- Dirty-water tank of a floor scrubber: at least 250 L below its float switch, under suction of up to 17 kPa. 300 a year.
- Datum: centre plane (x, right), rear skirt (y, forward), ground (z), mm.
- Stands on steel at z 324; M8 at (-180, 385), (-180, 550), (-305, 550), (-440, 220).
- Neighbours: clean tank from x 31, battery housing from y 680, lid from z 1,393. Left limit x -620.
- Motor and lifting gear below need x > -135, y < 330, z < 710. Two 50 mm pipes rise there at (-70, 102) and (-50, 215).
- Drain, 50 mm: (-252, 168). Its 70 mm hose hangs at (-252, 8) up to z 1,030; M6 at (-252, 60, 1,034).
- Switch fitting, 30 mm: (-390, 670, 1,287).
- M6: panel (-163, 10, 362 and 733); basket x -6, z 998 and 1,050; hinge (-300 ± 25, 670, 1,332.5 and 1,348.5).
- Cleaned by hand from above.

A hollow body this large, at 300 a year, points to rotomoulding: one cheap mould and no joint to leak. HDPE stands detergent and lets pipes and fittings be welded in. The wall is 8 mm.

The tank is 568 mm wide, 677 deep and 1,062 high. The machinery bay is moulded in as a recess, and a groove and pocket at the rear take the drain hose. About 280 L fit under the switch.

Suction and a metre of water push on the flat walls in opposite directions. Six level beads, 22 to 40 mm deep, run round the inner, front and outer walls and stiffen them; the rounded rear corner needs none.

Threads would tear out of HDPE, so the wall closes over core pins as blind bosses, and brass inserts are pressed in hot. No screw hole can leak. The 300 x 370 mm mouth, routed afterwards, lets an arm reach in. The floor lies 1,054 mm below the rim, some 350 mm beyond an arm's reach, so the lower part must be cleaned with a hose and a long-handled brush. Pipe, drain and switch holes are drilled in a jig.

CAD program (CadQuery, mm):

```python
"""Recovery tank."""

import math
import cadquery as cq

HALF_WIDTH = 545
CORNER_R, CORNER_Y = 230, 223  # rear corners at the widest line, and their axis
CORNER_X = HALF_WIDTH - CORNER_R
TANK_Z, TANK_TOP = 324, 1386
WAIST = [(876, 23), (1125, 42)]  # the wall between the step and the belt
WALL_ROWS = [(TANK_Z, 7), (640, 0), (811, 4), *WAIST, (1197, 35), (1256, 40), (1341, 74), (TANK_TOP, 78)]  # height, set in from the widest line
TANK_FRONT = 670
TANK_WALL = 8
CREASE_R = 40
SEAM_X, SEAM_GAP, PARTING_Y, TANK_ROUND = 27, 8, 400, 15
BAY_HALF, BAY_DEPTH, BAY_TOP = 135, 330, 710  # room for the vacuum motor and the squeegee actuator
LEDGE_Y = 10  # the service panel's seat
HOSE_X, HOSE_Y, GROOVE_R = 252, 8, 42
POCKET_HALF, POCKET_Z, POCKET_TOP, POCKET_Y = 74, 915, 1094, 60
MOUTH_AT, MOUTH = (235, 380), (300, 370, 80)
BEADS_Z, BEAD_FLOOR, BEAD_LEAN = range(510, 1300, 140), 36, 18  # beads across the flat walls, against 17 kPa of vacuum and 1 m of water
BEAD_FRONT, BEAD_INNER, BEAD_OUTER, BEAD_ENDS = 40, 28, 22, (108, 290)  # depth in each wall; y where they run out in the inner and the outer one
TANK_FEET = [(180, 385), (180, 550), (305, 550), (440, 220)]
PIPE_D = 50
SUCTION_AT, VACUUM_AT = (-70, 102), (-50, 215)
OUTLET_AT = (458, TANK_FRONT, 360)
LEVEL_AT = [(-390, TANK_FRONT, 1287), (270, TANK_FRONT, 365)]  # the upper one, this tank's, trips before a float ball inside shuts the vacuum motor's pipe
VENT_AT = (MOUTH_AT[0], TANK_FRONT - 35, TANK_TOP)  # lets air into the solution tank, outside its seal
INSERTS, INSERT_END = {6: (10, 16), 8: (12, 20)}, 3.5  # thread: bore and depth of its blind boss; radius at the floor
SMALL_INSERT = (6, 0)
LARGE_INSERT = (8, 18)
INSERT_HEAD_T, INSERT_HEAD_PLAY = 2, 0.5  # a head lies flush in its recess
HINGE_X = 300
HINGE_OUT = 9
HINGE_Y, HINGE_Z, LEAF_HOLES = TANK_FRONT + HINGE_OUT, 1389.5, [(s * 25, v) for s in (-1, 1) for v in (41, 57)]
PANEL_W = 364
PANEL_H = 420
PANEL_Z = 539
PANEL_HOLES = [(s * 163, v) for s in (-1, 1) for v in (-177, 194)]
BASKET_HOLES = [(SEAM_X + s * 33, z) for s in (-1, 1) for z in (998, 1050)]
HOSE_BORE = 50
HOSE_BEND = 80
FORK_Z = 1016
FORK_EAR = 18
DRAIN_Y = HOSE_Y + 2 * HOSE_BEND
X, Y, Z = cq.Vector(1, 0, 0), cq.Vector(0, 1, 0), cq.Vector(0, 0, 1)
SIDES = (-1, 1)


def facing(at, way):
    return cq.Plane(at, normal=way)


def slab(x0, x1, y0, y1, z0, z1):
    return cq.Workplane().box(x1 - x0, y1 - y0, z1 - z0, centered=False).translate((x0, y0, z0))


def drill(body, places, d, depth):
    """Holes that go in against each place's z."""
    for p in places:
        body = body.cut(cq.Workplane(p).workplane(offset=0.5).circle(d / 2).extrude(-depth - 0.5))
    return body


def outline(points, r=0, grow=0):
    """A polygon with rounded corners; a third number is that corner's own radius."""
    face = cq.Face.makeFromWires(cq.Wire.makePolygon([cq.Vector(*p[:2]) for p in points], close=True))
    for p in points:
        if radius := p[2] if len(p) > 2 else r:
            at = cq.Vector(*p[:2])
            corner = min(face.Vertices(), key=lambda v: (v.Center() - at).Length)
            face = face.fillet2D(radius, [corner])
    wire = face.outerWire()
    return wire.offset2D(grow, "arc")[0] if grow else wire


def turned(profile):
    """A solid of revolution about z from (radius, z) points."""
    return cq.Workplane("XZ").placeSketch(cq.Sketch().face(outline(profile))).revolve(360, (0, 0), (0, 1))


def pillow(x0, x1, y0, y1, z0, z1, r):
    return slab(x0, x1, y0, y1, z0, z1).edges().fillet(r)


def carve(form, tool, r):
    """Cuts the tool out and rounds the rim where the two surfaces meet."""
    carved = form.cut(tool)
    old = form.edges().vals() + tool.edges().vals()
    rim = cq.Compound.makeCompound(carved.edges().vals()).cut(*old).Edges()
    return carved.newObject(rim).fillet(r)


def waist_place(x, z):
    """On the tanks' rear wall between step and belt, square to it."""
    (z0, d0), (z1, d1) = WAIST
    return facing((x, CORNER_Y - CORNER_R + d0 + (d1 - d0) * (z - z0) / (z1 - z0), z), (0, z0 - z1, d1 - d0))


def leaf_fixings(hinges, row):
    """Behind the holes of the hinges' lower (-1) or upper leaves."""
    return [facing((hx + x, hy - HINGE_OUT, hz + row * v), Y) for hx, hy, hz in hinges for x, v in LEAF_HOLES]


TANK_FIXINGS = [facing((s * x, y, TANK_Z), -Z) for s in SIDES for x, y in TANK_FEET]
PANEL_FIXINGS = [facing((x, LEDGE_Y, PANEL_Z + v), -Y) for x, v in PANEL_HOLES]
BASKET_FIXINGS = [waist_place(*p) for p in BASKET_HOLES]
LID_HINGES = [(s * HINGE_X, HINGE_Y, HINGE_Z) for s in SIDES]
FORK_FIXINGS = [facing((s * HOSE_X, POCKET_Y, FORK_Z + FORK_EAR), -Y) for s in SIDES]
TANK_INSERTS = {s: {kind: [p for p in places if (p.origin.x - SEAM_X) * s > 0] for kind, places in ((SMALL_INSERT, PANEL_FIXINGS + BASKET_FIXINGS + leaf_fixings(LID_HINGES, -1) + FORK_FIXINGS), (LARGE_INSERT, TANK_FIXINGS))} for s in SIDES}


def wall_section(rows, radius, t):
    """Half of an upright section through a corner of that radius."""
    right = [(radius - d, z, CREASE_R if 0 < k < len(rows) - 1 else TANK_ROUND) for k, (z, d) in enumerate(rows)]
    whole = outline([(-radius, rows[0][0]), *right, (-radius, rows[-1][0])], grow=-t)
    return cq.Sketch().face(whole).push([(-radius, TANK_Z)]).rect(2 * radius, 2 * TANK_TOP, mode="s").reset()


def insert_seats(form, inserts, t):
    """The wall closes over each core pin as a blind boss; the inserts are pressed in hot instead of being moulded in"""
    for (size, head), places in inserts.items():
        r, length, recess = INSERTS[size][0] / 2 + 1.025 * t, INSERTS[size][1] + 1.025 * t, (head + INSERT_HEAD_PLAY) / 2
        mouth = [(r, -INSERT_HEAD_T - 0.9 * t), (recess + t, -INSERT_HEAD_T - 0.5 * t), (recess + t, 1)] if head else [(r, -1.1 * t), (r + 1.2 * t, 1)]
        seat = turned([(0, -length), (r, -length, INSERT_END + t), *mouth, (0, 1)]).val()
        seats = [seat.moved(cq.Location(p)) for p in places]
        form = form.newObject([form.val().cut(*seats).clean()])
    return form


def bead(inner, z, t):
    """Runs along the inner wall, across the front and back along the outer wall; it runs out ahead of the rear corners"""
    (z0, d0), (z1, d1) = next(rows for rows in zip(WALL_ROWS, WALL_ROWS[1:]) if rows[1][0] > z)
    x0, x1, y = inner + BEAD_INNER, HALF_WIDTH - round(d0 + (d1 - d0) * (z - z0) / (z1 - z0)) - BEAD_OUTER, TANK_FRONT - BEAD_FRONT
    reach, out, r = 70, 56, 24
    mouth = BEAD_FLOOR / 2 + reach * math.tan(math.radians(BEAD_LEAN))
    along = (reach + 20) * math.tan(math.radians(22.5))  # from the bend's corner to the ends of its arc
    aslant = along * math.sqrt(0.5)
    path = (
        cq.Workplane(origin=(0, 0, z))
        .moveTo(x0 - out, BEAD_ENDS[0] - out)
        .lineTo(x0 - aslant, BEAD_ENDS[0] - aslant)
        .tangentArcPoint((x0, BEAD_ENDS[0] + along), relative=False)
        .lineTo(x0, PARTING_Y)
        .lineTo(x0, y - r)
        .tangentArcPoint((x0 + r, y), relative=False)
        .lineTo(x1 - r, y)
        .tangentArcPoint((x1, y - r), relative=False)
        .lineTo(x1, PARTING_Y)
        .lineTo(x1, BEAD_ENDS[1] + along)
        .tangentArcPoint((x1 + aslant, BEAD_ENDS[1] - aslant), relative=False)
        .lineTo(x1 + out, BEAD_ENDS[1] - out)
        .wire()
        .val()
    )
    section = outline([(0, -BEAD_FLOOR / 2, 10), (reach, -mouth), (reach, mouth), (0, BEAD_FLOOR / 2, 10)], grow=t)
    start = cq.Plane((x0 - out, BEAD_ENDS[0] - out, z), Y - X, X + Y)
    return cq.Solid.sweep(section.moved(cq.Location(start)), [], path)


def hose_pocket(t):
    half = [(GROOVE_R - 14, POCKET_Z), (POCKET_HALF, POCKET_Z + 26), (POCKET_HALF, POCKET_TOP)]
    shape = outline([(HOSE_X + x, z) for x, z in half] + [(HOSE_X - x, z) for x, z in half[::-1]], 28, t)
    return (
        cq.Workplane("XZ", origin=(0, POCKET_Y + t, 0))
        .placeSketch(cq.Sketch().face(shape))
        .extrude(120)
        .faces(">Y")
        .edges()
        .fillet(10 + t)
    )


def tank_form(side, t=0):
    """Powder gathers in the inside corners, which come out a little rounder than the wall alone would leave them."""
    inner, front, edge = side * SEAM_X + SEAM_GAP / 2, TANK_FRONT - t, TANK_ROUND - 1 - 0.95 * t
    section, corner = wall_section(WALL_ROWS, CORNER_R, t), (CORNER_X, CORNER_Y, 0)
    outer_wall = cq.Workplane(cq.Plane(corner, X, -Y)).placeSketch(section)
    rear_wall = cq.Workplane(cq.Plane(corner, -Y, -X)).placeSketch(section)
    form = (
        outer_wall.revolve(90, (0, 0), (0, -1))
        .union(outer_wall.extrude(CORNER_Y - front))
        .union(rear_wall.extrude(CORNER_X - inner - t))
        .union(slab(inner + t, CORNER_X, CORNER_Y, front, TANK_Z + t, TANK_TOP - t))
    )
    form = form.edges().filter(lambda e: e.BoundingBox().xmax < inner + t + 0.1 or e.BoundingBox().ymin > front - 0.1).fillet(edge)

    # the drain hose's groove
    width = 2 * (GROOVE_R + t)
    groove = cq.Workplane(origin=(HOSE_X, HOSE_Y - 50, TANK_Z - 10)).slot2D(100 + width, width, 90).extrude(FORK_Z - TANK_Z)
    form = carve(form, groove, edge)
    form = carve(form, hose_pocket(t), edge - 1)
    form = carve(form, pillow(-100, PANEL_W / 2 + 4 + t, -60, LEDGE_Y + t, TANK_Z - 50, PANEL_Z + PANEL_H / 2 + 4 + t, 4 + t), 3.1 if t else 5)
    form = carve(form, pillow(-100, BAY_HALF + t, -60, BAY_DEPTH + t, TANK_Z - 50, BAY_TOP + t, 12 + t), edge - 1)
    beads = cq.Workplane(obj=cq.Compound.makeCompound([bead(inner, z, t) for z in BEADS_Z]))
    form = carve(form, beads, edge - 1.5 - t / 20)
    if side < 0:
        form = form.mirror("YZ")
    return insert_seats(form, TANK_INSERTS[side], t)


def tank_holes(side):
    ports = [(PIPE_D, [facing((*p, BAY_TOP), -Z) for p in (SUCTION_AT, VACUUM_AT)])] if side < 0 else [(30, [facing(OUTLET_AT, Y)]), (8, [facing(VENT_AT, Z)])]
    return [(HOSE_BORE, [facing((side * HOSE_X, DRAIN_Y, TANK_Z), -Z)]), (30, [facing(LEVEL_AT[side > 0], Y)]), *ports]


side = -1

mouth = (
    cq.Workplane(origin=(side * MOUTH_AT[0], MOUTH_AT[1], TANK_TOP))
    .box(MOUTH[0], MOUTH[1], 2 * (TANK_WALL + 1))
    .edges("|Z")
    .fillet(MOUTH[2])
)
shell = tank_form(side).cut(tank_form(side, TANK_WALL)).cut(mouth)
for d, places in tank_holes(side):
    shell = drill(shell, places, d, TANK_WALL + 1)

result = shell
```
